A cable chain folds back over itself in a long tray. Past the point where its lower run is anchored, the upper run needs something to slide on; that is this part's job, one along each wall of the tray.

- Tray: stainless sheet, 204 wide inside, in lengths of 1,499 with 1 mm seams; its inside bends have a 2 mm radius.
- Chain: 200 wide, 60 high, so it can wander 2 mm each way. It bears on side plates 14 wide at its edges.
- The sliding face must lie 60 above the tray's floor, level with the chain's anchored end.
- Chain and cables weigh about 7 kg a metre and slide at up to 1.1 m/s.
- Dusty hall, no lubrication.
- 400 a year.

The load is slight, about 35 N a metre on each side, so a thin hollow bar is plenty. What matters is width and a face that stays smooth.

The chain's side plate is 14 wide and wanders by 4 in all, so it needs 18. A box section 20 wide, set against the tray's wall, always lies under the full plate, and between its rounded edges at least 10 of the plate's width bears. Standing on edge, the section's 60 height gives the right level without packing.

I choose stainless 304 with a 2 mm wall. Paint would wear off under the chain and leave bare steel to rust, and stainless welds straight to the tray. The tube's 4 mm outer corners clear the tray's bend.

The only work is sawing to 1,499, the tray's own length, so the seams between bars are as narrow as those between trays, and deburring both ends, because the chain slides across every seam.

The part in build123d (millimetres):

```python
"""Glide bar, along y and centred on the origin: the tray's floor is at z = -30, the sliding face at z = 30."""

from build123d import *

SHEET_T = 2
SEAM = 0.5
CHAIN_H = 60
TRAY_ARM_PITCH = 1500
TRAY_L = TRAY_ARM_PITCH - 2 * SEAM
GLIDE_W = 20  # bars that carry the upper run beyond the fixed end


def tube_section(w, h, wall):
    with BuildSketch() as section:
        RectangleRounded(w, h, 2 * wall)
        RectangleRounded(w - 2 * wall, h - 2 * wall, wall, mode=Mode.SUBTRACT)
    return section.sketch


w = GLIDE_W
h = CHAIN_H
wall = SHEET_T
length = TRAY_L

with BuildPart() as tube:
    with BuildSketch(Plane.XZ):
        add(tube_section(w, h, wall))
    extrude(amount=length / 2, both=True)

result = tube.part
```
